The top and bottom yokes of a 38 kg choke have to be linked, close beside each limb and inside its coil. Two of these do it per limb, one in front and one behind.

Datum is the limb's axis, at mid-height. M10 bolts in insulating tubes of 13 mm outside diameter cross at 115 mm above and below. The yokes' main stack reaches 41 mm forward and back, the limb's steel slightly less. The coil former's bore is 51 mm wide and reaches 43.5 mm. The yokes extend 25 mm past the bolt axes and will be recessed to suit the bar, which must end flush under a flat clamp plate.

Each bar holds 1 kN of assembly tension, and up to 400 N more when the unit is hoisted. It stands in the stray field of the core's gaps and must not bridge them magnetically. Quantity: 12,000 a year.

Mild steel would carry flux past the gaps and upset the inductance, so the bar is 304 stainless, which is non-magnetic.

Between the yokes' main stack at 41 mm and the bore at 43.5 there is 2.5 mm of room. A thickness of 2 mm leaves 0.5 mm for sliding the coil on. Width is 30 mm. The 13.5 mm holes clear the tubes and leave 8.25 mm of metal at each side and at the ends, about four thicknesses, which pierces cleanly. The weakest section is 2 x 16.5 = 33 mm², so 1.4 kN gives 42 MPa, far below yield.

Holes stand 230 mm apart and the bar is 260 mm long, ending 15 mm past each bolt, well inside the yoke. Corners are rounded at 3 mm. For 12,000 flat pieces a year, one die pierces and blanks in a single stroke; tumbling takes off the burr.

The model, in FreeCAD:

```python
"""Tie bar. The origin is the middle of its inner face, 41 mm from the limb's axis at mid-height; y runs up the limb, z outward."""

import FreeCAD as App
import Part
from FreeCAD import Vector

LIMB = 50  # width of a limb, height of a yoke
WINDOW_H = 180
BOLT_SPAN = WINDOW_H + LIMB
TIE_W, TIE_T, TIE_R = 30, 2, 3  # tie bars link the yokes inside the bobbins
TIE_L = BOLT_SPAN + TIE_W
BOLT_HOLE = 13.5

bar = Part.makeBox(TIE_W, TIE_L, TIE_T, Vector(-TIE_W / 2, -TIE_L / 2, 0))
corners = [e for e in bar.Edges if abs(e.CenterOfMass.z - TIE_T / 2) < 1e-6]
bar = bar.makeFillet(TIE_R, corners)

holes = [
    Part.makeCylinder(BOLT_HOLE / 2, TIE_T + 2, Vector(0, y, -1))
    for y in (-BOLT_SPAN / 2, BOLT_SPAN / 2)
]
bar = bar.cut(holes)

result = bar
Part.show(result)
```
